- Seals the oil in a gear case on the side of a robot's wrist, between an iron housing and an aluminium cover.
- Datum: the middle of the large gear bore, 234 mm across, in the housing's face.
- Both parts share one outline: an arc of radius 136 about (0, 0) and one of 88 about (−250, 0), joined by hollow arcs of radius 196 about (−190, ±300) and straight tangents.
- Thirteen M6 screws: (127, 0); radius 127 at ±40° and ±80°; (−63, ±116.5); (−165, ±95); and radius 79 about (−250, 0) at ±90° and ±150°.
- The cover's wall is 5 mm wide at the joint, with bosses 27.6 mm across round the screws.
- The closed joint leaves a gap of 0.8 mm.
- Gear oil inside, oil mist outside. 300 a year.

Gear oil points to nitrile rubber. I take 1 mm sheet: closed to 0.8 mm it is squeezed by 20%, enough to follow two milled faces. It is cut by laser, which needs no die at this volume.

The outside follows the common outline. The band is 10 mm wide, twice the cover's wall, so the wall still lands on rubber if the gasket shifts a little. Beside the large bore its inner edge has a radius of 126 mm, 9 mm clear of the bore's edge.

The screws stand 9 to 10.5 mm in from the outline, right on the band's inner edge, and a plain band would leave their holes open to the oil. Each hole therefore gets a round ear of 7 mm radius. With a 6.6 mm hole, that leaves 3.7 mm of rubber all round the screw, under the cover's boss.

The part in CadQuery (millimetres):

```python
"""Bend gear gasket."""

import math
import cadquery as cq

GASKET_T = 1
GASKET_BAND = 10


def polar(r, angle, about=(0, 0)):
    return about[0] + r * math.cos(math.radians(angle)), about[1] + r * math.sin(math.radians(angle))


def both_sides(*spots):
    return tuple((x, side * y) for x, y in spots for side in (1, -1))


def symmetric(*discs):
    """An outline's corner circles (x, y, r), from those with y >= 0."""
    return (*discs, *((x, -y, r) for x, y, r in discs[::-1] if y))


GEAR_CHEEK = symmetric((0, 0, 136), (-190, 300, -196), (-250, 0, 88))
BEND_COVER_SCREWS = (polar(127, 0), *both_sides(polar(127, 40), polar(127, 80), (-63, 116.5), (-165, 95), polar(79, 90, (-250, 0)), polar(79, 150, (-250, 0))))
SCREW = 6


def belt(discs, less=0):
    """The outline round corner circles (x, y, r), anticlockwise; r < 0 is a hollow corner. less sets it in."""
    discs = [((x, y), r - less) for x, y, r in discs]
    pairs = list(zip(discs, discs[1:] + discs[:1]))
    normals = [
        math.degrees(math.atan2(b[1] - a[1], b[0] - a[0]) - math.acos((ra - rb) / math.dist(a, b)))
        for (a, ra), (b, rb) in pairs
    ]
    a, ra = discs[0]
    outline = cq.Workplane("XY").moveTo(*polar(ra, normals[-1], a))
    for k, ((a, ra), (b, rb)) in enumerate(pairs):
        turn = (normals[k] - normals[k - 1]) % math.copysign(360, ra)
        outline = outline.threePointArc(polar(ra, normals[k] - turn / 2, a), polar(ra, normals[k], a))
        if k < len(pairs) - 1:
            outline = outline.lineTo(*polar(rb, normals[k], b))
    return outline.close()


band = belt(GEAR_CHEEK).extrude(GASKET_T).cut(belt(GEAR_CHEEK, GASKET_BAND).extrude(GASKET_T))
pads = cq.Workplane("XY").pushPoints(BEND_COVER_SCREWS).circle(SCREW + 1).extrude(GASKET_T)
holes = cq.Workplane("XY").pushPoints(BEND_COVER_SCREWS).circle(0.55 * SCREW).extrude(GASKET_T)

result = band.union(pads).cut(holes)
```
